- Closes one end of a rotary table's body, 65 mm wide and 37 high. It brings air to two pistons and carries their end stops.
- Datum: middle of the body's lower edge; y sideways, z up.
- Piston bores: 18 mm, at y ±15, z 16. Air galleries: 3 mm, at y ±24, z 30.5. On each side, one supply feeds bore and gallery together.
- Rubber seals, 1.5 mm thick in a band 2 wide, go round each bore and its gallery and want a squeeze of a fifth.
- M5 air fittings, usable from the end or from the side.
- Two shock absorbers, M10 x 1 and 42 long, at y ±13.75, z 16, adjustable. Each pushes outward with about 300 N. On the cover's outer face a nut locks each one, over a 16 mm seal washer that keeps the air from leaking along the thread.
- M5 threads in the body at y ±10.5, z 32.5 and y ±24.5, z 4.5.
- Sensors must also be able to slide in from this end, along grooves in both sides, at z 10 and 22, 4.3 wide and 5.05 deep.
- Air up to 0.6 MPa; indoors.
- 300 a year.

The cover is mostly holes and shallow recesses, reached from two faces and two sides. Milling 6061 bar does that, and 300 a year would not repay a casting tool. It is painted, with threads and sealing faces masked.

It is 11.5 mm thick, and the absorbers' threads use the 10.3 mm that the recess behind them leaves. The screw heads sink 5.5 mm into slots that run out at the top and bottom edges, which leaves 6 mm of metal under them.

On the body side, a keyhole recess joins each bore to its gallery: 22 mm round the bore and 9 mm wide toward the gallery. It is both air way and seal seat. At 1.2 mm deep it squeezes the 1.5 mm rubber by a fifth.

Each side has an end port and a side port, joined by 2.5 mm ducts; the unused one is plugged. The side port's axis lies 5.5 mm from the body, so its thread clears the recess by 1.8 mm. Side slots 4.8 wide and 5.1 deep let the sensors pass.

The part in build123d (millimetres):

```python
"""Port cover."""

import math
from collections import namedtuple
from build123d import *

Thread = namedtuple("Thread", "d pitch depth through", defaults=[False])
SIDES = (-1, 1)
NX = (-1, 0, 0)
LEAD = 0.3
DRILL_POINT = 118
BODY_W = 65
BODY_H = 37
FOOT_CHAMFER, TOP_CHAMFER = 1, 0.5
BORE_Y = 15
BORE_Z = 16
GALLERY_Y = 24
PORT_Z = 30.5
GROOVE_Z = (10, 22)
TOP_SCREW, LOW_SCREW = (10.5, 32.5), (24.5, 4.5)  # the heads stay inside both mounting faces
COVER_SCREWS = [(s * y, z) for y, z in (TOP_SCREW, LOW_SCREW) for s in SIDES]
COVER_T = 11.5
COVER_HOLE_D, SCREW_SLOT_W, SCREW_SLOT_DEPTH = 5.3, 9, 5.5
COVER_GROOVE_W, COVER_GROOVE_DEPTH = 4.8, 5.1
ABSORBER_Y, ABSORBER_TAP = 13.75, Thread(10, 1, COVER_T, True)
PORT_Y, SIDE_PORT_IN, PORT_TAP, PORT_DUCT_D = 23, 6, Thread(5, 0.8, 4.5), 2.5  # M5 air ports
KEYHOLE_D, KEYHOLE_W, KEYHOLE_DEPTH = 22, 9, 1.2  # joins each port to its near bore


def core(thread):
    """The tapping drill, and how deep it goes."""
    return round(thread.d - thread.pitch + 0.001, 1), thread.depth + 2 * thread.pitch


def half_section(profile):
    with BuildSketch(Plane.XZ) as sketch:
        Polygon(*profile, align=None)
    return sketch.sketch


def hole(spots, out, *steps, tip=False, lead=LEAD):
    """Stepped holes (diameter, depth) in the face that looks toward out; tip leaves the drill's point."""
    first, last = steps[0][0] / 2, steps[-1]
    profile, top = [(0, 0), (first + lead, 0)] if lead else [(0, 0)], lead
    for d, depth in steps:
        profile += [(d / 2, -top), (d / 2, -depth)]
        top = depth
    profile.append((0, -last[1] - tip * last[0] / 2 / math.tan(math.radians(DRILL_POINT / 2))))
    with BuildPart(mode=Mode.PRIVATE) as cutter:
        revolve(half_section(profile), Axis.Z)
    with Locations(*[Plane(spot, z_dir=out) for spot in spots]):
        add(cutter.part, mode=Mode.SUBTRACT)


def tapped(spots, out, thread):
    if thread.through:
        hole(spots, out, (thread.d, thread.depth))
    else:
        hole(spots, out, (thread.d, thread.depth), core(thread), tip=True)


def bar(a, b, width):
    """A slot from a to b."""
    with BuildSketch() as sketch:
        SlotCenterPoint(((a[0] + b[0]) / 2, (a[1] + b[1]) / 2), b, width)
    return sketch.sketch


def block_section():
    y = BODY_W / 2
    side = [(y - FOOT_CHAMFER, 0), (y, FOOT_CHAMFER), (y, BODY_H - TOP_CHAMFER), (y - TOP_CHAMFER, BODY_H)]
    with BuildSketch() as sketch:
        Polygon(*side, *[(-u, v) for u, v in side[::-1]], align=None)
    return sketch.sketch


def cover_section():
    with BuildSketch() as sketch:
        add(block_section())
        for s in SIDES:
            for z in GROOVE_Z:
                add(bar((s * (BODY_W / 2 - COVER_GROOVE_DEPTH + COVER_GROOVE_W / 2), z), (s * BODY_W, z), COVER_GROOVE_W), mode=Mode.SUBTRACT)
        with Locations(*COVER_SCREWS):
            Circle(COVER_HOLE_D / 2, mode=Mode.SUBTRACT)
    return sketch.sketch


def screw_slots():
    """Seats of the screw heads, open to the top and the bottom."""
    with BuildSketch() as sketch:
        for y, z in COVER_SCREWS:
            add(bar((y, z), (y, z + math.copysign(SCREW_SLOT_W, z - BORE_Z)), SCREW_SLOT_W))
    return sketch.sketch


def keyhole(side, inset=0):
    with BuildSketch() as sketch:
        with Locations((side * BORE_Y, BORE_Z)):
            Circle(KEYHOLE_D / 2 - inset)
        add(bar((side * BORE_Y, BORE_Z), (side * GALLERY_Y, PORT_Z), KEYHOLE_W - 2 * inset))
    return sketch.sketch


side_x = SIDE_PORT_IN - COVER_T
with BuildPart() as part:
    extrude(Plane.YZ * cover_section(), -COVER_T)
    extrude(Plane.YZ.offset(-COVER_T) * screw_slots(), SCREW_SLOT_DEPTH, mode=Mode.SUBTRACT)
    tapped([(-COVER_T, s * ABSORBER_Y, BORE_Z) for s in SIDES], NX, ABSORBER_TAP)
    for s in SIDES:
        extrude(Plane.YZ * keyhole(s), -KEYHOLE_DEPTH, mode=Mode.SUBTRACT)
        end_port, side_port = (-COVER_T, s * PORT_Y, PORT_Z), (side_x, s * BODY_W / 2, PORT_Z)
        tapped([end_port], NX, PORT_TAP)
        tapped([side_port], (0, s, 0), PORT_TAP)
        hole([end_port], NX, (PORT_DUCT_D, COVER_T), lead=0)
        hole([side_port], (0, s, 0), (PORT_DUCT_D, BODY_W / 2 - PORT_Y), tip=True, lead=0)

result = part.part
```
